The discharge chute of a mixer stands in front of the machine's end panel. A stay steadies the chute's lower end against the panel.

- Datum: the panel's outer face. A foot plate, 3 mm thick, is screwed to it and holds the stay's end.
- The chute's side wall runs parallel to the stay, and the chute ends 355 mm from the panel. A boss stands 39 mm out from this wall, with an M8 thread in its end, 316 mm from the panel.
- The flange of the duct joint sticks out under the stay, 52 mm below the M8 screw's axis.
- Load: 300 N along the stay, when a duct is knocked while being docked.
- People pass the free end, and the area is hosed down.
- Needed: 12 a year.

A flat strip would carry 300 N along its length, but the same knock from the side could bend it for good, so I choose an angle, 40 x 40 x 3. It is sawn from 304 bar, because the place is hosed down, and is 430 mm long.

The upright leg lies against the end of the boss, with a 9 mm hole at half its height for the M8 screw. It reaches 20 mm below the screw, which leaves 32 mm over the duct's flange for bolt heads. The other leg points toward the chute and ends 2 mm short of its wall, so the angle takes only 3 mm of room beyond the boss.

The outer lower corner is rounded to 10 mm, since people pass it. That alone would not be enough: the stay ends 433 mm from the panel, 78 mm past the chute, and there the top leg's free corner and the point of the heel would still be square and could hurt someone. So the top leg's free corner is rounded to 10 mm as well and the heel's point to 3 mm, both with a file. The end's edges are broken by 0.5 mm, and the break runs on along the free edges of both legs. The upright leg also has two slots of 26 x 13, one toward each end. Slots, hole and lower corner are milled in one go.

The part in CadQuery (millimetres):

```python
"""Chute stay.

z = 0 lies on the foot plate, 3 mm out from the panel's outer face, and z runs away from the panel; x points toward the chute, y down.
X_END, STAY_FROM, STAY_SLOTS and STAY_BOLT_X are places along the machine, where the panel's outer face lies at -542.
"""

import cadquery as cq

CLEAR = {4: 4.5, 5: 5.5, 6: 6.6, 8: 9, 10: 11, 12: 13.5, 16: 17.5, 20: 22}  # clearance holes
X_END = -542
STAY_SLOT, STAY_END_R = (26, 13), 10
STAY = 40
STAY_T = 3
STAY_FROM = -975
STAY_SLOTS = (-947, -672)
STAY_BOLT_X = -858
EDGE_BREAK = 0.5
HEEL_R, HEEL_BALL = 3, 4.3  # a ball whose centre lies 3 inside each face rounds the heel's point to about 3 on all three


def angle_section(leg, t):
    return cq.Workplane("XY").polyline(
        [(0, 0), (leg, 0), (leg, t), (t, t), (t, leg), (0, leg)]
    ).close()


def web(x):
    return (STAY / 2, X_END - STAY_T - x)


# an angle that runs from the foot plate along z
stay = angle_section(STAY, STAY_T).extrude(X_END - STAY_T - STAY_FROM)
stay = stay.edges("|X and >Z").edges(">Y").fillet(STAY_END_R)
stay = stay.edges("|Y and >Z").edges(">X").fillet(STAY_END_R)
# the break follows the legs' free edges round both corners and over the end
stay = stay.edges("|Z and (>X or >Y)").chamfer(EDGE_BREAK)
# what the file takes off the heel's point
heel = cq.Workplane("XY").box(HEEL_R, HEEL_R, HEEL_R, centered=False)
heel = heel.cut(cq.Workplane("XY").sphere(HEEL_BALL).translate((HEEL_R, HEEL_R, 0)))
stay = stay.cut(heel.translate((0, 0, X_END - STAY_T - STAY_FROM - HEEL_R)))
stay = (
    stay.copyWorkplane(cq.Workplane("YZ"))
    .pushPoints([web(x) for x in STAY_SLOTS])
    .slot2D(*STAY_SLOT, angle=90)
    .cutBlind(STAY_T)
)
stay = (
    stay.copyWorkplane(cq.Workplane("YZ"))
    .pushPoints([web(STAY_BOLT_X)])
    .circle(CLEAR[8] / 2)
    .cutBlind(STAY_T)
)

result = stay
```
